A Flex ATX power supply has to be fixed inside the rear wall of a 1U server case, whose opening also suits a wider type. This piece joins supply and wall. Millimetres; x from the case's middle, z from its underside.
- Wall: 1 thick, opening x 105.5 to 204.5. It runs the full height, and 3.5 deep through the wall's outward flanges, so the heads of the supply's screws can pass down it. Clearance holes for M3 screws, driven from outside, at x 102.5 and 207.5, z 12 and 32.
- Supply: face 81.5 x 40.5, centred on x 156.8, lower edge at z 1.5. Its 6-32 screws, also driven from outside, sit at (121.55, 6.5), (121.55, 38.5), (193.15, 5.5) and (193.15, 37.5).
- Socket and fan grille, between those screws, stay open.
- Room: x 99.6, where a port shield's rim begins, to 212.8; z 1 to 43. It is lowered in from above with the supply attached.
- Load: half of a 10 N supply. Hands touch its edges.
- 3,000 a year.

Everything here lies in one plane, so the adapter is a flat frame of 1.0 galvanised steel, 112.4 x 41, with no bends. That shape can be lowered in with the supply already screwed on.

The wall screws come from outside and need threads on this side. Four tapped collars rise 1.1 inward, which makes 2.1 of M3 thread. They stand beside the supply: the nearest collar's edge is at x 205.5, and the supply ends at x 197.6.

The supply's own screws pass through 3.8 holes, a little wider than a 6-32 thread. Each hole keeps at least 2.1 of metal to the frame's edge.

The window is made of four overlapping rectangles, so a turret punch cuts it with standard tools. It reaches from x 115 to 200 and z 4.5 to 38.5, and leaves metal only round the screws and the rim. Tumbling breaks the edges. The load of 5 N decides nothing.

The model, in FreeCAD:

```python
"""Supply adapter."""

import FreeCAD as App
import Part
from FreeCAD import Vector

HEIGHT = 44
T = 1
MID = HEIGHT / 2
RIM = HEIGHT - T
COLLAR_H = 1.1  # tapped collars
COLLAR_D = 3
ATX_X = -193.7
PORT_X = (ATX_X + 131.98, ATX_X + 131.98 + 158.75)  # ATX port opening in the wall, beside the supply: from x, to x
PORT_BORDER = 2.54  # ATX: the wall stays bare beside the opening, for the rim of the board's port shield
SUPPLY_X = 156.8
SUPPLY_Z = 1.5
SUPPLY_W = 81.5
WIDE_X = 155
ADAPTER_SCREWS = (105, 20)
ADAPTER = (PORT_X[1] + PORT_BORDER, 212, SUPPLY_Z, RIM - 0.5)  # from x, to x, from z, to z, as for the windows
ADAPTER_WINDOWS = [(131, 188, 4.5, 38.5), (126, 136, 28.5, 38.5), (115, 134, 15, 31), (180, 200, 10, 31)]  # they overlap into one
SUPPLY_HOLES = [(SUPPLY_X + SUPPLY_W / 2 - x, SUPPLY_Z + z) for x, z in ((4.4, 4), (4.4, 36), (76, 5), (76, 37))]  # Flex ATX pattern
SUPPLY_HOLE_D = 3.8


def plate(x0, x1, z0, z1):
    return Part.makeBox(x1 - x0, T, z1 - z0, Vector(x0, -T, z0))


def pins(points, d, y, length):
    return [Part.makeCylinder(d / 2, length, Vector(x, y, z), Vector(0, -1, 0)) for x, z in points]


def adapter_frame(windows):
    frame = plate(*ADAPTER)
    for window in windows:
        frame = frame.cut(plate(*window))

    # Tapped collars on the far side of the sheet
    dx, dz = ADAPTER_SCREWS
    screws = [(WIDE_X + i * dx / 2, MID + j * dz / 2) for i in (-1, 1) for j in (-1, 1)]
    collars = pins(screws, COLLAR_D + T, -T, COLLAR_H)
    taps = pins(screws, COLLAR_D, 0, 4)
    return frame.multiFuse(collars).cut(taps)


supply_holes = pins(SUPPLY_HOLES, SUPPLY_HOLE_D, 0, 4)

result = adapter_frame(ADAPTER_WINDOWS).cut(supply_holes).removeSplitter()
Part.show(result)
```
